- Clamps a sliding instrument tower at any height. There is one on each side, worked by finger and thumb without tools; half a turn should free it.
- From outside inward: a plastic hood; a fixed steel upright, 1.52 thick, with a vertical slot 5.25 wide; a gap of 0.4; the tower's aluminium plate, 6.35 thick, tapped M5 x 0.8.
- The knob sits in the hood's hand recess. The recess's floor is about 3.2 outside the upright's outer face, and the hood's flank below the recess about 8.7. The hood's hole will be cut to suit. The hood must not be squeezed.
- The hood's hand recess ends 9.5 below the knob's axis.
- Nothing may stand out more than 14 from the upright's outer face.
- A gas spring bears the tower, so the clamp resists hands leaning on it, not the full weight.
- Wet gloves, buffer splashes; 2,000 a year.

Half a turn of M5 moves 0.4 mm, exactly the gap to be closed, so the given thread already suits the job. The part is turned from one bar of 303 stainless: one piece can't work loose, and it stands the wet.

The stud is 8 mm long and reaches about to the plate's inner face, with some 5.5 mm of full thread. Next comes a neck of 10 mm, which bridges the 5.25 mm slot and presses on the upright. It is 4.2 mm long, so the head is about 1 mm clear of the hood when loose, and still 0.6 mm when the 0.4 mm gap is closed. It clamps metal on metal only.

The head is 16 mm across and 9.3 mm long. It leaves 1.5 mm to the recess's lower edge. It ends 13.5 mm from the upright, and at most 13.9 mm when half a turn has freed it, within the 14 allowed. With 0.3 N m from the fingers the screw pulls about 0.3 / (0.2 x 0.005) = 300 N.

For wet gloves the head has a straight knurl of 0.8 mm pitch, 16 mm over its crests. On a smooth head, at a friction of 0.2, 0.3 N m takes a pinch of 0.3 / (0.2 x 0.016) = 94 N, which is too much for everyday use. The knurl bites into the glove; taken as a friction of 0.5, that brings the pinch down to 0.3 / (0.5 x 0.016) = 38 N. The length is for the lower side, where no finger enters the 1.5 mm under the head. Of a head 7 mm long, only some 2 mm stands out of the hood's flank there; of this one, some 4.4 mm.

The model, in CadQuery:

```python
"""Hood knob."""

import cadquery as cq

KNOB_D = 16
KNOB_L = 9.3
KNOB_NECK_D = 10
KNOB_NECK_L = 4.2
KNOB_THREAD = 5
KNOB_STUD = 8
KNURL_TEETH = 63  # a pitch of 0.8
KNURL_DEEP = 0.35


def turned(profile):
    """Revolves a half section of (radius, z) about Z."""
    return cq.Workplane("XZ").polyline(profile).close().revolve(360, (0, 0, 0), (0, 1, 0))


r, neck, stud = KNOB_D / 2, KNOB_NECK_D / 2, KNOB_THREAD / 2
knob = turned([(0, -KNOB_STUD), (stud - 0.6, -KNOB_STUD), (stud, 0.6 - KNOB_STUD), (stud, 0), (neck, 0), (neck, KNOB_NECK_L), (r - 0.5, KNOB_NECK_L), (r, KNOB_NECK_L + 0.5),
               (r, KNOB_NECK_L + KNOB_L - 0.5), (r - 0.5, KNOB_NECK_L + KNOB_L), (0, KNOB_NECK_L + KNOB_L)])
knurl = (  # the head's straight knurl
    cq.Workplane("XY", origin=(0, 0, KNOB_NECK_L))
    .polarArray(r, 180 / KNURL_TEETH, 360, KNURL_TEETH)
    .polygon(4, 2 * KNURL_DEEP)
    .extrude(KNOB_L)
)

result = knob.cut(knurl)
```
